A thin domed vacuum lid is lifted by a boss at its crown. This piece sits under the crown and spreads the boss's pull into the shell. Datum: the highest point of the shell's inside face, on the axis.

- Above: a 4 mm shell of 304. Its inside is half an ellipsoid of 371 mm radius and 187 mm height.
- Through the middle: a boss of 40 mm diameter, to be welded. Its 50 mm collar bears from below and needs a flat face, 11 mm under the datum.
- Pull: 5.3 kN upward in use and 7.7 kN at proof load.
- The underside sees vacuum above an open silicon charge, so no gap may stay open to it.
- Service at 15 to 80 °C. Yearly need: 40.

Without help, a 40 mm boss on a 4 mm shell of about 736 mm crown radius would raise roughly 270 MPa at 5.3 kN, more than 304 can bear. The plate moves the edge of the loaded area out to 160 mm diameter.

It is a laser-cut disc of the shell's own steel, so that it can be welded all round and close the lap to the chamber. The top is turned to a 730 mm radius, which follows the ellipsoid closely over this width. The underside stays flat for the collar. That makes the plate 11 mm thick at the centre and 6.6 mm at the edge, where the stiffness should fade into the shell. The bore is 40.3 mm, for an easy fit on the boss before welding. Curve and bore are turned in one chucking, so they are concentric.

CAD program (build123d, mm):

```python
"""Backing plate. Flat below, and curved to the crown above.

The origin is the middle of the underside, 11 under the brief's datum; Z points up.
"""

from math import sqrt
from build123d import *

DOME_D = 750
DOME_RISE = 191
WALL = 4
PLATE_D, PLATE_T = 160, 11  # spreads the hoist's pull under the crown; thinner toward its edge
WELD_PLAY = 0.3  # round what is welded into a hole
BOSS_D = 40


def crown(r, under=0):
    """Height of the shell above its ellipsoid's centre at radius r, so far under the outside face."""
    return (DOME_RISE - under) * sqrt(1 - (r / (DOME_D / 2 - under)) ** 2)


BOSS_HOLE = BOSS_D + WELD_PLAY
PLATE_SAG = crown(0, WALL) - crown(PLATE_D / 2, WALL)
PLATE_R = (PLATE_D**2 / 4 + PLATE_SAG**2) / (2 * PLATE_SAG)

with BuildPart() as plate:
    with BuildSketch(Plane.XZ):
        Rectangle(PLATE_D / 2, PLATE_D, align=Align.MIN)
        with Locations((0, PLATE_T - PLATE_R)):
            Circle(PLATE_R, mode=Mode.INTERSECT)
    revolve(axis=Axis.Z)
    Hole(BOSS_HOLE / 2)

result = plate.part
```
